Each drive wheel of a small cart is held on its shaft by a central M8 flange bolt. The bolt's flange is 18 mm across, but the hub's bore is 20 mm and opens to 21 mm at the mouth, so something must bridge the two.

The hub's boss is 38 mm across and flat. Its keyway reaches 12.8 mm from the axis. The shaft ends 1 mm below the boss's face, so the bolt clamps the hub against a shoulder further in. Two puller threads sit at 26 mm radius and must stay open.

The bolt clamps with about 16 kN. The part is in plain view and gets wet when floors are washed. Two wheels per cart make 600 a year.

A thick flat disc is enough: 34 mm across, 5 mm thick, with an 8.4 mm hole.

At 17 mm radius it covers the keyway by 4 mm and still lies within the boss, clear of the puller threads.

The thickness comes from bending. The bolt presses at about 6.6 mm radius and the hub supports from 10.5 mm. That gives 16,000 / π × 3.9 = 20 N m across a diameter, and about 190 N/mm² in the 25.6 x 5 mm section. S235 carries that; at 3 mm the stress would pass 500 and the disc would dish.

Laser cutting from sheet gives flat faces without turning. The disc is then tumbled and zinc plated against the damp.

CAD program (CadQuery, mm):

```python
"""Wheel washer."""

import cadquery as cq

WASHER_D = 34
WASHER_T = 5

result = cq.Workplane("XY").circle(WASHER_D / 2).circle(8.4 / 2).extrude(WASHER_T)
```
